This part closes the front of a 16 mm pneumatic cylinder, guides its 10 mm rod and carries the whole module by its nose. Take z = 0 at the face of the 38 mm square barrel. The barrel's 20 mm spigot enters 12.4 mm, its last 2.5 mm reduced to 18.4 mm. Beyond it sits a cushion ring of 16 mm, 2 mm thick, with a 17.6 mm rim that is 1.2 mm thick and lies against the spigot. The part also holds a 10 x 12 x 12 bush and a 10 x 16 x 7 rod seal with a snap bead. Four M4 screws pass at x = ±14, y = ±9.5. Air at 8 bar arrives at x = -11.6, y = 14.2, past a 3 x 1 O-ring, and must reach the spigot's tip. The nose is M22 x 1.5, 22 mm long, and its nut is tightened to 60 N m. The rod loads the bush with 22 N sideways. We build 1,500 a year.

The nut sets the strength. At 60 N m it pulls about 13.6 kN. The thread relief, 19.7 mm over a 12 mm bore, has 192 mm² and sees 71 MPa, which 6061-T6 carries.

I start from 38 mm square profile, turn the nose and bore everything else from the two ends. The spigot's bore is 13.6 mm deep, for the spigot and the ring's rim. In a body 18 mm long that leaves a web of 4.4 mm, with an estimated 100 MPa. A 1.5 mm shoulder parts bush and rod seal, and a groove of 17.2 mm takes the seal's bead.

For the air, a 2 mm hole runs in from the rear face and meets a 2 mm cross drilling at z = 11.8, which opens at the spigot's reduced tip. The cross drilling starts on the corner chamfer, where a pressed 2.5 mm ball closes it. The M4 heads are sunk 4.4 mm, so that the mounting face stays flat.

CAD program (CadQuery, mm):

```python
"""Front cap."""

from math import radians, tan
import cadquery as cq

BODY_W = 38
EDGE, LEAD = 0.3, 0.5  # broken edges, lead-in chamfers
DRILL_POINT = 140
GLAND_DEPTH = 0.78
CAP_L = 18
NOSE_L = 22
M4_CLEAR = 4.3
M4_SINK_D = 7.5
M4_SINK = 4.4
AIRWAY_D = 2
BALL_D = 2.5
CORNER = 5
TOP_RECESS_W = 20.4
BAND_W, BAND_DEPTH = 6, 0.4
BODY_SCREWS = [(x, y) for x in (-14, 14) for y in (-9.5, 9.5)]
PASSAGE = (-11.6, 14.2)
PASSAGE_SEAT_D = 5.2
SPIGOT_D = 20
SPIGOT_FRONT = 12.4
PLUG_Z, PLUG_D, PLUG_MOUTH, PLUG_DEPTH = 11.8, BALL_D - 0.1, 3.2, 2.4
NOSE_D, NOSE_RELIEF_D, NOSE_RELIEF_L = 22, 19.7, 3  # M22 x 1.5 to ISO 6432
BUSH_D = 12
BUSH_L = 12
BUSH_SHOULDER = 1.5
ROD_CLEAR = 10.4
WIPER_D, WIPER_L, WIPER_BEAD_D, WIPER_BEAD = 16, 7, 17.2, (2.5, 4)  # rod seal 10 x 16 x 7
CUSHION_D = 16
CUSHION_T = 2
CUSHION_SINK = 0.8
SPIGOT_ROOM = CUSHION_T - CUSHION_SINK


def turned(profile, plane="XZ", origin=(0, 0, 0)):
    """Revolves a profile of (diameter, height) corners about the plane's y axis."""
    return (
        cq.Workplane(plane, origin=origin)
        .polyline([(d / 2, h) for d, h in profile])
        .close()
        .revolve(360, (0, 0, 0), (0, 1, 0))
    )


def point_length(d):
    """Height of the drill's point over a change of diameter d."""
    return d / 2 / tan(radians(DRILL_POINT / 2))


CAP_END, CAP_FLOOR = CAP_L + NOSE_L, SPIGOT_FRONT + SPIGOT_ROOM
CAP_CUSHION, CAP_WIPER = CAP_FLOOR + CUSHION_SINK, CAP_END - WIPER_L
CAP_BUSH = CAP_WIPER - BUSH_SHOULDER - BUSH_L
CAP_IN = [
    (0, 0),
    (SPIGOT_D + 2 * LEAD, 0),
    (SPIGOT_D, LEAD),
    (SPIGOT_D, CAP_FLOOR),
    (CUSHION_D, CAP_FLOOR),
    (CUSHION_D, CAP_CUSHION),
    (BUSH_D + 2 * EDGE, CAP_CUSHION),
    (BUSH_D, CAP_CUSHION + EDGE),
    (BUSH_D, CAP_BUSH + BUSH_L),
    (ROD_CLEAR, CAP_BUSH + BUSH_L),
    (ROD_CLEAR, CAP_WIPER),
    (WIPER_D, CAP_WIPER),
    (WIPER_D, CAP_END - WIPER_BEAD[1]),
    (WIPER_BEAD_D, CAP_END - WIPER_BEAD[1]),
    (WIPER_BEAD_D, CAP_END - WIPER_BEAD[0]),
    (WIPER_D, CAP_END - WIPER_BEAD[0]),
    (WIPER_D, CAP_END - LEAD),
    (WIPER_D + 2 * LEAD, CAP_END),
    (0, CAP_END),
]
PLUG_UNDER = (BODY_W - CORNER + PASSAGE[0] - PASSAGE[1]) / 2
PLUG_ORIGIN = (PASSAGE[0] - PLUG_UNDER, PASSAGE[1] + PLUG_UNDER, PLUG_Z)
PLUG_DRILL = 14.5  # from the chamfer into the spigot's bore

# Octagonal body with a broken front edge
piece = (
    cq.Workplane("XY")
    .rect(BODY_W, BODY_W)
    .extrude(CAP_L)
    .edges("|Z")
    .chamfer(CORNER)
    .faces("<Z")
    .edges()
    .chamfer(BAND_DEPTH)
)

# Side bands and top recess
bands = (
    cq.Workplane("XY")
    .pushPoints([(-BODY_W / 2, 0), (BODY_W / 2, 0)])
    .rect(2 * BAND_DEPTH, BAND_W)
    .extrude(CAP_L)
)
top_recess = (
    cq.Workplane("XY")
    .center(0, BODY_W / 2)
    .rect(TOP_RECESS_W, 2 * BAND_DEPTH)
    .extrude(CAP_L)
)
piece = piece.cut(bands).cut(top_recess)

# Threaded nose with its relief
nose = (
    cq.Workplane("XY", origin=(0, 0, CAP_L))
    .circle(NOSE_RELIEF_D / 2)
    .extrude(NOSE_RELIEF_L)
    .faces(">Z")
    .workplane()
    .circle(NOSE_D / 2)
    .extrude(NOSE_L - NOSE_RELIEF_L)
    .faces(">Z")
    .edges()
    .chamfer(1.2)
)
piece = piece.union(nose).cut(turned(CAP_IN))

# Body screws
piece = (
    piece.copyWorkplane(cq.Workplane("XY", origin=(0, 0, CAP_L)))
    .pushPoints(BODY_SCREWS)
    .cboreHole(M4_CLEAR, M4_SINK_D, M4_SINK)
)

# Air passage with its seal seat
passage = turned(
    [
        (0, 0),
        (PASSAGE_SEAT_D, 0),
        (PASSAGE_SEAT_D, GLAND_DEPTH),
        (AIRWAY_D, GLAND_DEPTH),
        (AIRWAY_D, PLUG_Z + 1),
        (0, PLUG_Z + 1 + point_length(AIRWAY_D)),
    ],
    origin=(*PASSAGE, 0),
)
piece = piece.cut(passage)

# Cross drilling, stepped and countersunk for the ball plug
plug = turned(
    [
        (0, 0),
        (PLUG_MOUTH, 0),
        (PLUG_D, (PLUG_MOUTH - PLUG_D) / 2),
        (PLUG_D, PLUG_DEPTH),
        (AIRWAY_D, PLUG_DEPTH + point_length(PLUG_D - AIRWAY_D)),
        (AIRWAY_D, PLUG_DRILL),
        (0, PLUG_DRILL),
    ],
    plane=cq.Plane(origin=PLUG_ORIGIN, xDir=(0, 0, 1), normal=(1, 1, 0)),
    origin=PLUG_ORIGIN,
)
piece = piece.cut(plug)

result = piece
```
